Inside a rehabilitation glove's pump unit, this part receives the glove's air plug and joins it to four hoses. Depths run inward from the outside of the case wall, along the plug's axis; mm.

- The wall is 1.8 thick and takes the plug's pull.
- Plug: stem 6.4, with an O-ring 1.5 thick on a 4.3 groove at depth 6.8. Its tip is at 10.3. From depth 4.1 to 3.5 the stem widens to a neck of 7.4, which runs on out through the wall. Its lugs, 11.6 across and 3.8 wide, lie at depth 2.0 to 3.6. They enter upright, turn 90° and must stop and click there, in notches 0.4 deep.
- Hoses, 5 x 2.5: one to each side at depth 12.9, one straight back, one back again at 9.2 to the side.
- Two case posts, 4.4 thick and 1.6 high, stand 16 to each side at depth 5.9, between the case halves, on shoulders 0.8 below the plug's axis.
- -60 to +100 kPa; 30,000 a year.

The click decides the material. Two arms, 2 mm thick and about 8 mm long, spring aside by 0.35 mm as the lugs pass. That strains them 3 x 2 x 0.35 / (2 x 8²) = 1.6 %, which acetal takes again and again.

The barrel is 10 mm outside with a bore of about 6.75 mm, slightly tapered for its core pin, and squeezes the O-ring by nearly a fifth. Two opposite ribs on its mouth let the lugs turn a quarter and no further.

A cross passage at depth 12.9 joins everything, so all four hoses share one pressure. Each has a barb with a 3.2 mm shank and a 3.6 mm crest, tight in the 2.5 mm hose.

Flat ears 1.6 mm thick drop over the case posts and are trapped when the case is screwed shut, so the part needs no screws of its own. Slides core the bore and the barbs.

The part in build123d (millimetres):

```python
"""Air socket. Takes the hose plug, and joins it to the three solenoid valves and the pressure sensor. Two ribs stop the bayonet and two arms
click into it; the ears lie captive on the case screws' towers. The plug's axis is at x = 0, z = 0.
Y runs outward, and the outside of the case wall is at y = 60.4: a depth is 60.4 - y."""

import math
from build123d import *

DRAFT = 1.0
PUMP_BARB = (3.2, 3.6, 1.4)
BARB_LENGTH = 6.0
PLUG_NECK = 7.4
BAYONET_D = 11.6
BAYONET_WIDTH = 3.8
PLUG_PLAY = 0.2
DETENT_D = 1.8
DETENT_DEPTH = 0.35
DETENT_ARM = (2.0, 3.0)
DETENT_X = 6.4
BOSS_D = 4.6
CASE_SCREWS = [(x, y) for y in (54.5, -54.5) for x in (-16.0, 16.0)]
EAR_WIDTH = 6.6
EAR_THICK = 1.6
NOTCH_FLOOR = 60.4
NOTCH_WALL = 1.8
SOCKET_D = 10.0
SOCKET_BORE = 6.75
SOCKET_MOUTH = 56.6
SOCKET_CROSS = 47.5
GALLERY_D, GALLERY_HALF, SENSING_X = 4.4, 12.0, 9.2  # the socket's cross passage


def rounded(points, plane=Plane.XY):
    """A sketch through corners (x, y) or (x, y, radius)."""
    with BuildSketch(plane) as shape:
        Polygon(*[p[:2] for p in points], align=None)
        for radius in sorted({p[2] for p in points if len(p) > 2}):
            corners = shape.vertices()
            fillet([min(corners, key=lambda v: math.dist((v.X, v.Y), p[:2])) for p in points if len(p) > 2 and p[2] == radius], radius)
    return shape.sketch


def turned(points, axis=Axis.Y):
    """A solid of revolution about Y or Z from corners (radius, along) or (radius, along, fillet)."""
    with BuildPart() as solid:
        revolve(rounded(points, Plane.XY if axis == Axis.Y else Plane.XZ), axis)
    return solid.part


def post(at, d, tip, root, draft=0.7 * DRAFT):
    """A round boss or core pin, d across at the height tip and drafted toward the height root."""
    grown = d / 2 + abs(root - tip) * math.tan(math.radians(draft))
    return Pos(*at) * turned([(0, tip), (d / 2, tip), (grown, root), (0, root)], Axis.Z)


def barb(size, sunk=0.0):
    """A hose barb along +Y, still without its bore; it begins sunk into what carries it."""
    shank, crest, _ = size
    return turned([(0, -sunk), (shank / 2, -sunk), (shank / 2, BARB_LENGTH - 2.4), (crest / 2, BARB_LENGTH - 2.2), (shank / 2 - 0.05, BARB_LENGTH), (0, BARB_LENGTH)])


def rod(d, start, end):
    """A cylinder along Y."""
    return turned([(0, start), (d / 2, start), (d / 2, end), (0, end)])


DETENT_AT = BAYONET_D / 2 - DETENT_DEPTH + DETENT_D / 2
SOCKET_BACK, SENSING_Y = SOCKET_CROSS - 3.2, SOCKET_CROSS - GALLERY_D / 2

r, (x, y), front = SOCKET_D / 2, CASE_SCREWS[1], NOTCH_FLOOR - NOTCH_WALL - PLUG_PLAY
inner, outer, half = DETENT_X + DETENT_ARM[0] + 1.0, x + EAR_WIDTH / 2, EAR_WIDTH / 2
ear = [(inner, SOCKET_CROSS), (GALLERY_HALF - 0.2, SOCKET_CROSS), (GALLERY_HALF - 0.2, y - half, 0.8), (outer, y - half, half - 0.3), (outer, y + half, half - 0.3), (inner, y + half, 1.0)]
with BuildPart() as socket:
    for side in (-1, 1):
        extrude(rounded([(side * u, *rest) for u, *rest in ear][::side]), EAR_THICK / 2, both=True)
    with Locations((-x, y), (x, y)):
        Hole(BOSS_D / 2 + 0.05)
    add(Rot(0, 90, 0) * turned([(0, SOCKET_BACK - 0.2), (r, SOCKET_BACK, 1), (r, SOCKET_MOUTH), (0, SOCKET_MOUTH)]))
    with BuildSketch(Plane.XZ.offset(-SOCKET_MOUTH)):  # the stops
        Circle(r - 0.05)
        Circle(PLUG_NECK / 2 + 0.3, mode=Mode.SUBTRACT)
        with Locations(*[(s * (BAYONET_WIDTH / 2 + 0.1 + r / 2),) * 2 for s in (-1, 1)]):
            Rectangle(r, r, mode=Mode.INTERSECT)
    extrude(amount=SOCKET_MOUTH - front)
    with Locations((0, (SOCKET_CROSS + front) / 2)), GridLocations(2 * DETENT_X + DETENT_ARM[0], 0, 2, 1):
        Box(DETENT_ARM[0], front - SOCKET_CROSS, DETENT_ARM[1])
    with GridLocations(2 * DETENT_AT, 0, 2, 1):
        add(rod(DETENT_D, SOCKET_MOUTH + 0.6, front))
    with Locations((0, SOCKET_CROSS)), Locations(Rot(0, 0, 90), Rot(0, 0, -90)):
        add(turned([(0, 0), (GALLERY_D / 2, 0), (GALLERY_D / 2, GALLERY_HALF - 0.05), (0, GALLERY_HALF)]))
        with Locations((0, GALLERY_HALF)):
            add(barb(PUMP_BARB, 0.5))
    with Locations((0, SOCKET_BACK), (SENSING_X, SENSING_Y)), Locations(Rot(0, 0, 180)):
        add(barb(PUMP_BARB, 1.2))
        add(rod(PUMP_BARB[2], -GALLERY_D / 2, BARB_LENGTH), mode=Mode.SUBTRACT)
    with Locations((0, SOCKET_CROSS)), Locations(Rot(0, 90, 0), Rot(0, -90, 0)):
        add(post((0, 0), PUMP_BARB[2], 0, GALLERY_HALF + BARB_LENGTH, 0.6 * DRAFT), mode=Mode.SUBTRACT)
    add(Rot(0, 90, 0) * turned([(0, SOCKET_BACK + 1.6), (SOCKET_BORE / 2 - 0.12, SOCKET_BACK + 1.6), (SOCKET_BORE / 2 + 0.04, SOCKET_MOUTH - 0.6),
                                (SOCKET_BORE / 2 + 0.55, SOCKET_MOUTH + 0.1), (0, SOCKET_MOUTH + 0.1)]), mode=Mode.SUBTRACT)

result = socket.part
```
